Our circuit breaker's charged closing spring is held by a pawl, and the pawl by this shaft. Turning the shaft up to 24° clockwise, seen from the front, must release it. The actuating paddle runs loose on the shaft and drives it through a separate dog.

From the front plate's inner face, going forward: plate to 5 mm, dog 17 to 20, the paddle's bronze bush (bore 6) 20.2 to 31, cover at 38. The dog has a Ø10.1 hole with flats 7.1 mm apart, rising 18° to the right when latched.

Going back: pawl 15 to 21, rear plate 62 to 67. Both plates have reamed Ø10 holes. The pawl pivots 70 mm to the right. Its flat top presses upward 7.05 mm below the shaft's axis; freed, its end sweeps past on a 70.5 mm radius. It presses with 0.3 kN, and three times that on landing. Indoors, 600 a year.

The shaft must turn with the dog but not with the paddle, so its front end has two seats. Two flats, 7 mm apart, carry the dog against a shoulder. In front of them a Ø5.95 nose lets the paddle's bush turn freely. One clip in a Ø5 groove, 0.2 mm before the bush, keeps both parts on, and the nose ends 4 mm short of the cover.

Between the plates the shaft is Ø14 and 61.6 mm long, which gives 0.2 mm of end play at each side. Its Ø9.95 journals run directly in the reamed plates.

An 8 mm long notch takes the 6 mm pawl. Its floor lies 1 mm beyond the axis, and the pawl's end passes 0.5 mm beyond it. Until the shaft turns, the round side next to the notch blocks the pawl.

That edge slides under load at each closing. I therefore turn and mill the shaft from 16MnCr5, then case-harden and grind it.

The model, in build123d:

```python
"""Closing half moon."""

from build123d import *

def layer(start, thickness):
    return start, start + thickness


def thick(span):
    return span[1] - span[0]


def mid(span):
    return (span[0] + span[1]) / 2


RUN = 0.05
FLOAT = 0.2
LEAD_IN = 1
E_CLIP = {6: (5, 11, 0.7), 10: (8, 16, 1), 12: (9, 18.5, 1.1)}  # DIN 6799 by shaft: groove, outside, thickness
FRONT_PLATE_Y, REAR_PLATE_Y = layer(35, 5), layer(102, 5)
BAY_Y = (FRONT_PLATE_Y[1], REAR_PLATE_Y[0])
LATCH_Y = layer(55, 6)
MOON_D = 14
MOON_JOURNAL = 10
MOON_UNDERCUT = 1
MOON_CHAMFER, NOTCH_R = 0.8, 0.5
CLOSING_JOURNAL = (MOON_JOURNAL - RUN, FLOAT)
STUB_FLATS = 7  # across the two flats that carry the dog
DOG_Y = layer(20, 3)
PADDLE_BUSH_Y = layer(9, 10.8)
POST_PIN = 6


def outline(points, mode=Mode.ADD):
    """A polygon through the points, either way round."""
    points = [Vector(*p) for p in points]
    area = sum(a.X * b.Y - a.Y * b.X for a, b in zip(points, points[1:] + points[:1]))
    Polygon(*(points if area > 0 else points[::-1]), align=None, mode=mode)


def patch(x, y, radius=0, mode=Mode.ADD):
    """A rectangle over two spans."""
    with Locations((mid(x), mid(y))):
        if radius:
            RectangleRounded(abs(thick(x)), abs(thick(y)), radius, mode=mode)
        else:
            Rectangle(abs(thick(x)), abs(thick(y)), mode=mode)


def half_section(points):
    """A closed (radius, z) outline to revolve."""
    with BuildSketch(Plane.XZ) as section:
        outline(points)
    return section.sketch


def stepped(start, steps, bore=0, edge=0.5):
    """Half section of a shaft from z = start through steps of (diameter, up to z), with chamfered ends and a lead-in to each press seat."""
    points, z = [], start
    for k, (diameter, end) in enumerate(steps):
        before, behind = [LEAD_IN * (0 <= j < len(steps) and 0 < diameter - steps[j][0] < FLOAT) for j in (k - 1, k + 1)]
        points += [(diameter / 2, z + before), (diameter / 2, end - behind)]
        z = end
    (r0, z0), (r1, z1) = points[0], points[-1]
    if edge:
        points = [(r0 - edge, z0), (r0, z0 + edge), *points[1:-1], (r1, z1 - edge), (r1 - edge, z1)]
    return half_section([(bore / 2, z0), *points, (bore / 2, z1)])


def block(x, y, z, mode=Mode.ADD):
    with Locations((mid(x), mid(y), mid(z))):
        Box(abs(thick(x)), abs(thick(y)), abs(thick(z)), mode=mode)


def both(half):
    return -half, half


def mill_flats(across, z, reach=40):
    for side in (-1, 1):
        block(both(reach), (side * across / 2, side * reach), z, Mode.SUBTRACT)


def rim(piece, diameter, z):
    """The round edge of that size at that height."""
    return [e for e in piece.edges().filter_by(GeomType.CIRCLE) if abs(2 * e.radius - diameter) + abs(e.arc_center.Z - z) < 0.001]


def half_moon(start, nose, flats, latch, journal, shoulder):
    """Release shaft with a notch for its latch; nose: the steps before its front journal.
    z runs to the rear, and the front plate's inner face is at z = 40. x points out of the notch, 18 degrees above right when latched."""
    front, rear = BAY_Y[0] + shoulder, BAY_Y[1] - shoulder
    with BuildPart() as piece:
        revolve(stepped(start, [*nose, (journal, front), (MOON_D, rear), (journal, REAR_PLATE_Y[1] + 1)]), Axis.Z)
        chamfer(rim(piece, MOON_D, front) + rim(piece, MOON_D, rear), MOON_CHAMFER)
        mill_flats(STUB_FLATS, (start, flats[1]))
        with BuildSketch(Plane.XZ):
            patch((-MOON_UNDERCUT, MOON_D), (latch[0] - 1, latch[1] + 1), NOTCH_R)
        extrude(amount=MOON_D, both=True, mode=Mode.SUBTRACT)
    return piece.part


def moon_nose():
    """The steps on which the closing paddle runs, behind a clip."""
    (groove, _, clip), nose, seat = E_CLIP[POST_PIN], POST_PIN - RUN, PADDLE_BUSH_Y[0] - FLOAT
    return [(nose, seat - clip - RUN), (groove, seat), (nose, DOG_Y[0])]


nose = moon_nose()

result = half_moon(nose[0][1] - 2, nose, DOG_Y, LATCH_Y, *CLOSING_JOURNAL)
```
